A two-part housing covers the motor mount at the end of a cargo drone's arm. Design the half on the +y side; a mirrored half closes it. Datum: the motor's axis (z) crossing the arm's axis (x, outward).

- The 50 mm arm tube enters from −x.
- The mount's table reaches y = ±47, z = 34, from x = −120 to 48. Under it hangs a clamp jaw, 18 mm wide, down to z = −41.5, with screw heads out to y = 14.
- M3 threads: in the table's edge at (−54, 47, 30.5) and in the jaw's side at (44, 9, −38).
- The spinning bell, radius 74 mm, starts at z = 50.
- A navigation light, 54 mm round, sits on the mount's outer end from x = 48 to 64. Its lamp, 26 mm wide, reaches down to z = −36 and must stay uncovered.
- A speed controller stands on the table from x = −136 to −78.
- The motor draws air through the housing. Half the pods hang upside down in rain; water may enter but must run out.
- Vibration, sun; 600 a year.

At 600 a year a mould pays, and this double-curved shape suits one. The half is PC-ABS with a nominal 2.5 mm wall, in a black, UV-stabilised grade, as the plain one turns brittle in the sun. It is drawn along y, so its faces lean to release, and inside corners are rounded.

The rim ends near z = 47, about 3 mm under the bell, and steps down to z = 33.6 under the speed controller. A collar bored to 50.4 mm surrounds the arm tube. The floor is open to y = 15 along about half of the jaw, which clears the clamp's screw heads, and again from x = 49 to 66, where the navigation light's lamp stands through it.

Two shoulder screws hold the half, one at the table's edge and one through a keel beside the jaw. Their shoulders are as long as the wall is thick and take the screws' pull, so creep of the plastic cannot slacken them.

Six slots in the floor let in the motor's air. On an inverted pod they let in rain too, which leaves by the open side under the bell.

CAD program (build123d, mm):

```python
"""Pod shell."""

import math
from functools import cache
from build123d import *

TUBE_D = 50
MOUNT_HALF = 47
JAW_HALF = 9
SHELL_T, SHELL_SEAM, SHELL_SCREW = 2.5, 0.2, (-54, 30.5)
SHELL_FILLET, ROOT_FILLET, SHUT_OFF = 1.3, 0.6, 4       # inside corners, the roots of ribs and steps, and the lean at which the mould shuts in the openings
KEEL_XS, KEEL_Z, KEEL_SCREW = (-19, 48), -42, (44, -38)     # the shell's keel lies against the clamp's jaw
SHELL_SHOULDER = 4
SHELL_HEAD = (7, 2)
RIB_XS, RIB_ZS, RIB_W, RIB_LEAN, RIB_H = (-119, -111), (8, 22), 3, 7, 1     # two slanted ribs beside the collar
SHELL_ROWS = [(-42, [(68, 0), (65, 17), (48, 35), (24, 42), (-34, 40), (-90, 26), (-108, 22), (-110, 0)]),
              (-15, [(78, 0), (75, 27), (55, 58), (27, 76), (-35, 77), (-94, 52.5), (-118, 42), (-120, 0)]),
              (29, [(84, 0), (81, 29), (59, 62), (29, 80), (-36, 81), (-96, 59), (-125, 54), (-127, 0)]),
              (48, [(72, 0), (70, 24), (52, 53), (26, 69), (-32, 69), (-94, 55), (-123, 51), (-125, 0)])]
SHELL_TOP, SHELL_FLOOR, SHELL_STEP = 47, -33, (-74, 33.6)
VENT_X, VENT_PITCH, VENTS, VENT_L, VENT_WS = -22, 12, 6, 30, (7.2, 4.6)     # in the shell's floor
NOTCH_Y = 15                                            # of the floor's opening round the clamp's jaw
COLLAR_R, COLLAR_XS, COLLAR_CONE, COLLAR_BORE = 36, (-132, -102), 3, TUBE_D + 0.4
COLLAR_GAP = (26, 17)                                   # where it is open under the speed controller: length, half width
SCOOP_XS, SCOOP_Z, SCOOP_DEPTH = (-24, 0), 32, 1        # a shallow scoop in the shell's shoulder
SCOOP_LAP = 4                                           # the wall behind it is set in this far beyond its edge


def tan(degrees):
    return math.tan(math.radians(degrees))


def outline(points, plane=Plane.XY, corner=0):
    """A closed polygon as a sketch, with round corners if asked."""
    if sum(a[0] * b[1] - a[1] * b[0] for a, b in zip(points, [*points[1:], points[0]])) < 0:
        points = points[::-1]
    with BuildSketch(plane) as drawn:
        Polygon(*points, align=None)
        if corner:
            fillet(drawn.vertices(), corner)
    return drawn.sketch


def inset(points, by):
    """The corners of a convex polygon, its sides moved in."""
    turn = math.copysign(1, sum(a[0] * b[1] - a[1] * b[0] for a, b in zip(points, [*points[1:], points[0]])))
    moved = []
    for a, b, c in zip([points[-1], *points], points, [*points[1:], points[0]]):
        u, v = (Vector(b) - Vector(a)).normalized(), (Vector(c) - Vector(b)).normalized()
        shift = Vector(-u.Y - v.Y, u.X + v.X) * (turn * by / (1 + u.dot(v)))
        moved.append((b[0] + shift.X, b[1] + shift.Y))
    return moved


def drill(at, way, d, depth, mode=Mode.SUBTRACT):
    """A hole in the piece being built, from a point along a direction."""
    add(Solid.make_cylinder(d / 2, depth, Plane(at, z_dir=way)), mode=mode)


def make_turned(profile):
    with BuildPart() as turned:
        revolve(outline(profile, Plane.XZ), Axis.Z)
    return turned.part


def pod_floor(wall, y=0, lean=2):
    """The shell's floor, or a plane that meets it at y and leans more."""
    return Plane((0, y, SHELL_FLOOR + wall + y * tan(2)), z_dir=(0.035, -tan(lean), 1))


@cache
def pod_body(wall):
    """The pod's outside, or what lies a wall further in."""
    sections = []
    for (z, half), steep in zip(SHELL_ROWS, (1.5, 1.15, 1.05, 1.25)):
        plan = [*half, *((x, -y) for x, y in reversed(half[1:-1]))]
        with BuildSketch(Plane.XY.offset(z)) as row:
            Polygon(*inset(plan, wall * steep), align=None)
            fillet(row.vertices().filter_by(lambda v: abs(v.Y) > 1), 12 - wall)
        sections.append(row.sketch)
    back, front = COLLAR_XS
    with BuildPart() as hull:
        loft(sections, ruled=True)
        split(bisect_by=Plane.XZ, keep=Keep.BOTTOM)
        if wall == SHELL_T:
            for z, _ in SHELL_ROWS[1:-1]:
                fillet(hull.edges().filter_by(lambda e: abs(e.center().Z - z) < 0.01 and e.center().Y > SHELL_SEAM), SHELL_T)
        split(bisect_by=pod_floor(wall))
        if wall == SHELL_T:
            fillet(hull.faces().filter_by(pod_floor(wall)).edges().filter_by(lambda e: e.center().Y > SHELL_SEAM), SHELL_FILLET)
    with BuildPart() as collar:
        with BuildSketch(Plane.XZ) as section:
            add(outline([(back + wall, 0), (back + wall + COLLAR_CONE, COLLAR_R - wall), (front - wall, COLLAR_R - wall), (front + 6 - wall, 0)]))
            if wall == SHELL_T:
                fillet(section.vertices().group_by(Axis.Y)[-1], SHELL_FILLET)
        revolve(axis=Axis.X, revolution_arc=-180)
    with BuildPart() as body:
        add(hull.part)
        add(collar.part)
        if not wall:
            fillet([e for e in new_edges(hull.part, collar.part, combined=body.part) if e.center().Y > SHELL_SEAM], SHELL_FILLET)
    return body.part


def pod_scooped(wall):
    """The same with the scoop, which the wall follows."""
    back, front = SCOOP_XS
    with BuildPart() as scoop:
        extrude(outline(inset([(back + 2, SCOOP_Z), (front - 2, SCOOP_Z), (front, 60), (back, 60)], -SCOOP_LAP * bool(wall)), Plane.XZ.offset(-50)), 40, dir=(0, 1, 0), taper=-2)
        with Locations((0, -SCOOP_DEPTH, 0)):
            add(pod_body(wall), mode=Mode.SUBTRACT)
    with BuildPart() as body:
        add(pod_body(wall))
        add(scoop.part, mode=Mode.SUBTRACT)
        roots = new_edges(pod_body(wall), scoop.part, combined=body.part) if wall else body.faces().sort_by_distance(scoop.part.center())[0].edges()
        fillet(roots.filter_by(lambda e: e.center().Z < SHELL_TOP), ROOT_FILLET)
    return body.part


def pod_ribs():
    low, high = RIB_ZS
    with BuildPart() as ribs:
        for x in RIB_XS:
            extrude(outline([(x, high), (x + RIB_W, high), (x + RIB_W + RIB_LEAN, low), (x + RIB_LEAN, low)], Plane.XZ.offset(-45)), 15, dir=(0, 1, 0), taper=2)
        with Locations((0, RIB_H, 0)):
            add(pod_body(0), mode=Mode.INTERSECT)
    return ribs.part


def keel_outline():
    back, front = KEEL_XS
    return outline([(back, SHELL_FLOOR + 2), (back, SHELL_FLOOR - 2), (back + 4, KEEL_Z), (front, KEEL_Z), (front, SHELL_FLOOR + 2)], Plane.XZ)


@cache
def pod_shell_outside():
    """The half on the +y side, solid, trimmed under the bell and the speed controller."""
    x, z = SHELL_STEP
    with BuildPart() as half:
        add(pod_scooped(0))
        wall, ribs = half.part, pod_ribs()
        add(ribs)
        fillet(new_edges(wall, ribs, combined=half.part), ROOT_FILLET)
        extrude(keel_outline(), JAW_HALF + SHELL_T, dir=(0, 1, 0))
        split(bisect_by=Plane.XZ.offset(-SHELL_SEAM), keep=Keep.BOTTOM)
        split(bisect_by=Plane((0, 0, SHELL_TOP), z_dir=(0, -tan(1), -1)))
        loft([outline([(x + lean, z - lean), (x + lean + 8, 60), (-150, 60), (-150, z - lean)], Plane.XZ.offset(-y)) for y, lean in ((0, 0), (90, 90 * tan(0.7)))],
             mode=Mode.SUBTRACT)
    return half.part


SHELL_SEATS = [(SHELL_SCREW[0], MOUNT_HALF, SHELL_SCREW[1]), (KEEL_SCREW[0], JAW_HALF, KEEL_SCREW[1])]     # where a half bears on the mount


def shell_screw_wells():
    """The room for the screws' shoulders and heads, which the cavity's pins form."""
    hole, head = SHELL_SHOULDER / 2 + 0.15, SHELL_HEAD[0] / 2 + 0.3
    with BuildPart() as wells:
        with Locations(Plane(SHELL_SEATS[0], z_dir=(0, 1, 0))):
            add(make_turned([(0, 0), (hole, 0), (hole + 0.05, SHELL_T), (head, SHELL_T), (head + 0.7, 45), (0, 45)]))
        add(Solid.make_cone(hole, hole + 0.05, SHELL_T, Plane(SHELL_SEATS[1], z_dir=(0, 1, 0))))
    return wells.part


def shell_vents():
    """For the motor's air; on an inverted pod the rain that they let in runs out past the bell. They sink a little into the keel, so that the core's lugs taper."""
    wide, narrow = VENT_WS
    with BuildPart() as vents:
        for k in range(VENTS):
            x = VENT_X + VENT_PITCH * k
            corners = [(x - wide / 2, -SHELL_FILLET), (x + wide / 2, -SHELL_FILLET), (x + narrow / 2, VENT_L), (x - narrow / 2, VENT_L)]
            extrude(outline(corners, Plane.XY.offset(-20), SHELL_FILLET), -25)
        split(bisect_by=pod_floor(0, VENT_L, SHUT_OFF))
    return vents.part


def shell_notch():
    """The floor is open round the clamp's jaw and screws, and round the navigation light beyond them."""
    back, front = KEEL_XS
    with BuildPart() as notch:
        extrude(outline([(-122, 0), (67, 0), (66, NOTCH_Y), (front + 0.7, NOTCH_Y), (front + 0.3, JAW_HALF), (back - 0.3, JAW_HALF), (back - 0.7, NOTCH_Y), (-100, NOTCH_Y),
                         (-104, 11), (-121.4, 11)], Plane.XY.offset(-20)), -25)
    return notch.part


@cache
def make_pod_shell():
    """Two screws hold each half, and their shoulders, not the plastic, take the screws' pull."""
    x, (length, half) = COLLAR_XS[0] + SHELL_T + COLLAR_CONE + 0.1, COLLAR_GAP
    with BuildPart() as boss:
        add(Solid.make_cone(5.8, 6.5, 45, Plane(SHELL_SEATS[0], z_dir=(0, 1, 0))))
        add(pod_body(SHELL_T / 2), mode=Mode.INTERSECT)
    with BuildPart() as shell:
        add(pod_shell_outside())
        add(pod_scooped(SHELL_T), mode=Mode.SUBTRACT)
        wall = shell.part
        add(boss.part)
        fillet(new_edges(wall, boss.part, combined=shell.part), SHELL_FILLET)
        add(shell_screw_wells(), mode=Mode.SUBTRACT)
        drill((-140, 0, 0), (1, 0, 0), COLLAR_BORE, 18)
        add(shell_notch(), mode=Mode.SUBTRACT)
        extrude(outline([(x, 0), (x + half * tan(SHUT_OFF), half), (x + length, half), (x + length, 0)], Plane.XY.offset(COLLAR_R)), -10, mode=Mode.SUBTRACT)
        add(shell_vents(), mode=Mode.SUBTRACT)
        keel = shell.faces().filter_by(Plane.XZ).sort_by_distance((0, JAW_HALF + SHELL_T, KEEL_Z))[0]
        fillet(keel.edges().filter_by(lambda e: abs(pod_floor(0).to_local_coords(e.center()).Z) < 0.01).sort_by(Axis.X)[:VENTS - 1], ROOT_FILLET)
    return shell.part


result = make_pod_shell()
```
